A lead screw in the palm pulls the tendons of two fingers. This plate closes the unit at the end where the tendons leave. Datum: the motor's axis; heights upward from it, sides from the centre plane.

- Frame: its surface is at −6.8, with holes for M2 screws 6.5 to each side.
- Screw at +12: a 3 mm journal in a flanged bearing 3 x 6 x 2.5, and a thrust bearing 6 mm wide on the inner side.
- Guide rod, 3 mm, at +17.8.
- Sensor board, 1 mm thick, 5.7 to 6.7 to one side, from +7.5 to +17.3; this plate holds its end.
- Two 1.5 mm tendon sheaths at +22, 4.6 to each side, with 0.6 mm ropes.
- The motor's six wires leave along its axis.

The next drive starts 9.5 to the side, the cover at +28. With a 10 kg handle in the hand, each sheath presses with 73 N, and the screw pushes back with 146 N. We build 25 a year.

Sheaths and screw push on opposite faces with the same 146 N, 10 mm apart. The frame therefore sees no net push, only a couple of 1.46 N m, and the plate has to resist bending. At the screw's height about 9 mm of its 17 mm width remain beside the bores. With 4 mm of thickness that gives some 60 MPa, comfortable for 7075.

The plate is milled from both faces. From inside come a 1 mm deep seat for the thrust bearing, the rod's bore and a slot for the board, 1.2 mm wide and 1.5 mm deep. From outside come the ball bearing's seat and two sheath sockets, 1.6 mm wide and 2.5 mm deep. Only 1 mm rope holes go on from there, so the sheaths have a firm floor. Between the two bearing seats a 1 mm web carries the thrust.

A 7.5 mm hole lets the motor's wires out and takes a grommet. Two M2 threads in the foot hold the plate to the frame. Its top, at +25, stays 3 mm under the cover.

The part in CadQuery (millimetres):

```python
"""End plate. The sheaths press on its outer face and the screw's thrust bearing on its inner one."""

import cadquery as cq

PITCH = {1.6: 0.35, 2: 0.4, 2.5: 0.45, 3: 0.5, 4: 0.7, 5: 0.8, 6: 1, 12: 1.5}
LEAD = 0.3  # lead-in chamfer
GLUE_GAP = 0.02
SOCKET_D = 1.6
ROPE_HOLE_D = 1
BOARD_T = 1
MOTOR_H = 6.8
PLATE_W, PLATE_T, FOOT_Y = 17, 4, 6.5
MODULE = 0.5
SLIDER_TEETH = 28
SCREW_TEETH = 20
SCREW_Z = MODULE * (SCREW_TEETH + SLIDER_TEETH) / 2
MF63 = (3, 6, 2.5, 7.2)
THRUST_D = 6
THRUST_WASHER_T = 1
SMALL_SEAT = MF63[1] + GLUE_GAP
END_PLATE_X = 52
WIRE_HOLE_D = 7.5
ROD_D = 3
ROD_Z = 17.8
BARREL_Y = 4.6
BARREL_Z = 22
SLIDER_BOARD_Y = 5.7
SLIDER_BOARD_Z = (7.5, 17.3)
BOARD_SLOT_W = 1.2
BOARD_SLOT_DEEP = 1.5

inner = cq.Workplane("YZ", origin=(END_PLATE_X, 0, 0))
outer = cq.Workplane("YZ", origin=(END_PLATE_X + PLATE_T, 0, 0))
foot = cq.Workplane("XY", origin=(END_PLATE_X + PLATE_T / 2, 0, -MOTOR_H))


def lead_in(body, x, z):
    """A 45 degree lead-in on the hole whose rim is centred at that x and z."""
    return body.edges(cq.selectors.NearestToPointSelector((x, 0, z))).chamfer(LEAD)


part = (
    cq.Workplane("XY", origin=(END_PLATE_X, 0, -MOTOR_H))
    .box(PLATE_T, PLATE_W, MOTOR_H + BARREL_Z + 3, centered=(False, True, False))
    .edges("|X and >Z")
    .fillet(3)
)

part = (
    part.copyWorkplane(inner)
    .pushPoints([(0, SCREW_Z)])
    .circle((THRUST_D + 0.5) / 2)
    .cutBlind(THRUST_WASHER_T)
    .copyWorkplane(outer)
    .pushPoints([(0, SCREW_Z)])
    .cboreHole(4.3, SMALL_SEAT, 2)
)
part = lead_in(part, END_PLATE_X + PLATE_T, SCREW_Z)

# Seats in the plate's inner face for the guide rod and the end of the sensor board.
part = part.copyWorkplane(outer).pushPoints([(0, ROD_Z)]).hole(ROD_D + GLUE_GAP)
part = lead_in(part, END_PLATE_X, ROD_Z)
part = (
    part.copyWorkplane(inner)
    .pushPoints([(SLIDER_BOARD_Y + BOARD_T / 2, sum(SLIDER_BOARD_Z) / 2)])
    .slot2D(SLIDER_BOARD_Z[1] - SLIDER_BOARD_Z[0] + BOARD_SLOT_W, BOARD_SLOT_W, 90)
    .cutBlind(BOARD_SLOT_DEEP)
)

# Tapped holes, drilled two pitches deeper than their thread.
feet = [(0, FOOT_Y), (0, -FOOT_Y)]
part = (
    part.copyWorkplane(foot)
    .pushPoints(feet)
    .circle(2 / 2)
    .cutBlind(4.2)
    .copyWorkplane(foot)
    .pushPoints(feet)
    .circle((2 - PITCH[2]) / 2)
    .cutBlind(4.2 + 2 * PITCH[2])
)

part = part.copyWorkplane(outer).pushPoints([(0, 0)]).hole(WIRE_HOLE_D)
part = lead_in(part, END_PLATE_X, 0)

part = (
    part.copyWorkplane(outer)
    .pushPoints([(BARREL_Y, BARREL_Z), (-BARREL_Y, BARREL_Z)])
    .cboreHole(ROPE_HOLE_D, SOCKET_D, 2.5)
)

result = part
```
